Two small rollers under a pallet truck's forks carry most of the load. This is the core of one roller. Datum: the middle of its axis.

- Finished roller: 74 mm diameter, 90 mm wide, with a polyurethane tread at least 8 mm thick bonded to the core.
- It turns on two sealed 6204 bearings (20 × 47 × 14 mm), their outer faces 45 mm either side of the middle.
- A fixed 20 mm axle passes through.
- Load: 6.2 kN, always from below, at up to 310 rpm.
- Wet floors now and then.
- The bearings must not creep in their seats.
- 600 a year.

A plain round part at this number is turned from S355 bar. The outside is 57 mm, which leaves 8.5 mm of tread.

Each end has a seat 14 mm deep, so the bearings lie flush with the faces. The load keeps its direction while the hub turns, so every point of the outer rings passes under it, and a loose ring would creep. The seats are therefore 46.98 mm, about 0.02 mm tight on the 47 mm ring, with a 0.5 mm lead-in for pressing.

Between the seats the bore narrows to 40 mm. This gives each bearing a shoulder 3.5 mm high and clears the axle by 10 mm all round. The wall is 5 mm over the bearings, which back it from inside, and 8.5 mm between them.

CAD program (FreeCAD, mm):

```python
"""Load hub. Seats for two 6204 bearings."""

import FreeCAD as App
import Part
from FreeCAD import Vector

SIDES = (1, -1)
LOAD_HUB_D = 57
LOAD_ROLLER_W = 90

half, rim, seat_r = LOAD_ROLLER_W / 2, LOAD_HUB_D / 2, 23.49
hub = Part.makeCylinder(rim, LOAD_ROLLER_W, Vector(0, 0, -half))
hub = hub.cut(Part.makeCylinder(20, LOAD_ROLLER_W, Vector(0, 0, -half)))
for s in SIDES:
    end, inward = Vector(0, 0, s * half), Vector(0, 0, -s)
    hub = hub.cut(Part.makeCylinder(seat_r, 14, end, inward))
    hub = hub.cut(Part.makeCone(seat_r + 0.5, seat_r, 0.5, end, inward))

result = hub.removeSplitter()
Part.show(result)
```
